Five mitre gears in each robot wrist are kept on their shafts by an M4 screw in the shaft's end, and this part spreads the screw's grip onto the gear; that makes 5000 a year, all alike. Four gears have a 12 mm bore and one has 14 mm with a 0.5 mm lead-in, each shaft ends 0.5 mm inside the gear's front face, and the flat inside the teeth is at least 23 mm across. On the small gears the mating gear's axis crosses at right angles only 14 mm ahead of that face, with the same parts on it, and everything runs in grease.

Straight mitre gears push each other away from their common apex, so in service the thrust goes into the shaft's shoulder. The washer only has to keep the gear seated, and soft DC01 will do, provided that the screw is tightened to 1 N m and no more. Laser-cut from sheet and oiled, it costs almost nothing.

One size fits both bores. At 18 mm it overlaps the 12 mm bore by 3 mm and the 14 mm bore, with its lead-in, by 1.5 mm, and it stays on the flat inside the teeth. It is 2 mm thick, so its front stands 12 mm from the crossing axis. With a radius of 9 mm it clears the washer on the mating gear, which stands across it in the same way.

The 4.5 mm hole passes the M4 screw. Because the shaft ends half a millimetre short, the washer bears on the gear and not on the shaft. But nothing supports it between the 7 mm screw head and the edge of the bore. With a yield point of 200 MPa it dishes at 2π x 200 x 2²/4 x (9 - 2.25) / (7.5 - 3.5) = 2120 N on the 14 mm gear, and at 3390 N on the others. An M4 screw of class 8.8 at its usual 3 N m pulls with 4000 N and would press it down toward the shaft. At 1 N m the screw pulls with a third of that, about 1330 N, which the washer bears, and threadlocker keeps it from working loose.

The part in CadQuery (millimetres):

```python
"""End washer."""

import cadquery as cq

CLEAR = {3: 3.4, 4: 4.5, 5: 5.5, 6: 6.6, 8: 9, 10: 11, 12: 13.5, 16: 17.5, 20: 22}

t = 2
radius = 9

result = cq.Workplane("XY").circle(radius).circle(CLEAR[4] / 2).extrude(t)
```
